We need a plate between gear and motor in an arm's large joints. It carries the motor shaft's rear bearing and keeps gear grease out of the motor. Heights run from the joint's output face toward the motor.

- Gear: its clamped brim, 110 across with a 90 bore, ends at 44. Inside that bore a flexing diaphragm reaches 41.8; its cup has a 62.3 bore.
- Housing: shoulder at 50, with an 85 bore above it.
- Coil ends: 80.6 across, starting at 51.
- Bearing 6805 (37 × 7) at 42 to 49; shaft seal, 37 outside and 4 wide, from 37.5.
- Twelve M4 screws on a 102 circle, the first at 15°, clamp gear and plate to the housing.

Up to 235 N m passes through the clamped faces. We build 9,000 a year.

The plate has to centre three things on one axis: gear, bearing and housing. I turn it from C45 bar and drill it. Steel expands with the bearing, so the 0.03 mm left for adhesive in the 37.03 bore stays even.

A disc 110 across fills the space from 44 to 50. A low spigot of 89.97 enters the gear's brim, and one of 84.97 enters the housing. The upper one is only a ring, 81.97 inside, which clears the coil ends by 0.7 mm all round. Within the brim the underside stays at 42.8, 1 mm off the flexing diaphragm.

A boss 43 across reaches down into the gear's cup to 37. Its single bore takes seal and bearing, and a lip with a 34 opening stops the bearing at 49.

Torque passes by friction: 235 N m / 51 mm / 12 is 384 N at each screw, which needs 3.2 kN of clamp at a friction of 0.12. The holes are 4.5 mm.

The part in OpenSCAD (millimetres):

```openscad
// Large end plate.

$fn = 192;

m = 4;  // the coupling
gear_d = 110;  // strain wave unit
gear_pcd = 102;
gear_screws = 12;
brim_bore = 90;
plate = 44;  // heights in the gear
seat = 50;
bearing_d = 37;
bearing_w = 7;
lip_w = 4;
stator = 85;  // frameless motor
FIT = 0.03;
CLEAR = m + 0.5;
eps = 0.1;

rear_bearing = seat - 1 - bearing_w;
shaft_seal = rear_bearing - 0.5 - lip_w;

// (radius, z) of a closed turned profile, given as (diameter, z) or (diameter, z, chamfer).
function corners(profile) =
    let (n = len(profile))
    [for (i = [0:n - 1])
        let (here = profile[i], p = [here[0] / 2, here[1]])
        each (len(here) == 2
            ? [p]
            : [for (other = [profile[(i + n - 1) % n], profile[(i + 1) % n]])
                let (d = [other[0] / 2, other[1]] - p)
                p + here[2] * d / norm(d)])];

module end_plate_profile() {
    foot = shaft_seal - 0.5;
    bore = bearing_d + FIT;
    boss = bearing_d + 6;
    spigot = stator - FIT;
    polygon(corners([
        [bore, foot, 0.4],
        [boss, foot, 0.3],
        [boss, plate - 1.2],
        [brim_bore - FIT, plate - 1.2, 0.3],
        [brim_bore - FIT, plate],
        [gear_d, plate, 0.3],
        [gear_d, seat, 0.3],
        [spigot, seat],
        [spigot, seat + 1.5, 0.3],
        [spigot - 3, seat + 1.5],
        [spigot - 3, seat],
        [bearing_d - 3, seat],
        [bearing_d - 3, seat - 1],
        [bore, seat - 1]
    ]));
}

difference() {
    rotate_extrude() end_plate_profile();
    for (k = [0:gear_screws - 1])
        rotate([0, 0, (k + 0.5) * 360 / gear_screws])
            translate([gear_pcd / 2, 0, plate - eps])
                cylinder(d = CLEAR, h = seat - plate + 2 * eps);
}
```
